A sprung heat sink is screwed down on a chip, and the board behind the chip needs a stiff anchor for the two screws. That anchor is this part, one per card. All positions are from the chip's centre.

- Screws: M2.5 at (-23.2, -9.5) and (23.2, 9.5) mm, each pulling with 23 N. Their threaded ends are 2.2 mm long.
- Each screw has a 3.2 mm shoulder that must seat 0.75 mm above the board's underside, inside a 4.1 mm hole in the board.
- The heat sink presses on the chip over a 22 mm square.
- A 0.25 mm insulating layer lies between this part and the board.
- Nothing may stand more than 2.67 mm below the board.

Server air up to 55 °C, years of standing load, 200,000 a year. The screws are undone only for repair.

Steel gives the stiffness in little depth. DC01 sheet, 1.2 mm thick, is pierced, collared and tapped in a progressive die, then zinc-plated. With the insulating layer it ends 1.45 mm below the board.

Plain 1.2 mm sheet would hold under three turns of thread. Collars drawn up by 1 mm give the full 2.2 mm, nearly five turns, and their ends form the seats for the shoulders at the height asked for. They are 3.7 mm across, so they enter the 4.1 mm holes freely.

The plate is a 34 mm square frame with an 11 mm wide arm to each screw. A 20 mm window takes out nearly 4 g. It leaves two 7 mm bars as the most stressed section. If each half of the chip's load acts 5.5 mm from the centre, the moment is 23 × (23.2 − 5.5) = 407 N·mm. On 14 × 1.2² / 6 = 3.36 mm³ that is about 120 MPa, below the steel's yield.

The part in OpenSCAD (millimetres):

```openscad
/*
Backplate. Its two tapped collars rise into the board's holes.

The origin is on the chip's centre, in the plate's outer face, 1.45 below the board's underside; z runs toward the board.
Only SINK_SCREWS and CHIP_AT are measured from the board's edges.
*/

$fn = 96;

SINK_SCREWS = [[93.3, 31.2], [139.7, 50.2]];
CHIP_AT = (SINK_SCREWS[0] + SINK_SCREWS[1]) / 2;
PLATE = 34;
PLATE_WINDOW = 20;
PLATE_T = 1.2;
PLATE_EAR = 5.5;
PLATE_FILLET = 1.5;
THREAD = 2.5;
NUT_H = 1;
SCREWS_FROM_CHIP = [for (screw = SINK_SCREWS) screw - CHIP_AT];
eps = 0.01;

module rounded_square(size, r) {
    offset(r = r) square(size - 2 * r, center = true);
}

module arms() {
    screw = SCREWS_FROM_CHIP[1];
    rotate(atan2(screw.y, screw.x))
        hull()
            for (side = [-1, 1])
                translate([side * norm(screw), 0]) circle(r = PLATE_EAR);
}

// A frame under the chip with an arm to each screw.
module backing(thickness) {
    linear_extrude(thickness)
        difference() {
            // The inner corners between the arms and the frame are rounded too.
            offset(r = -PLATE_FILLET) offset(delta = PLATE_FILLET)
                union() {
                    rounded_square(PLATE, PLATE_FILLET);
                    arms();
                }
            rounded_square(PLATE_WINDOW, PLATE_FILLET);
        }
}

module plate() {
    difference() {
        union() {
            backing(PLATE_T);
            for (screw = SCREWS_FROM_CHIP)
                translate(screw) cylinder(d = THREAD + PLATE_T, h = PLATE_T + NUT_H);
        }
        for (screw = SCREWS_FROM_CHIP)
            translate([screw.x, screw.y, -eps])
                cylinder(d = THREAD, h = PLATE_T + NUT_H + 2 * eps);
    }
}

plate();
```
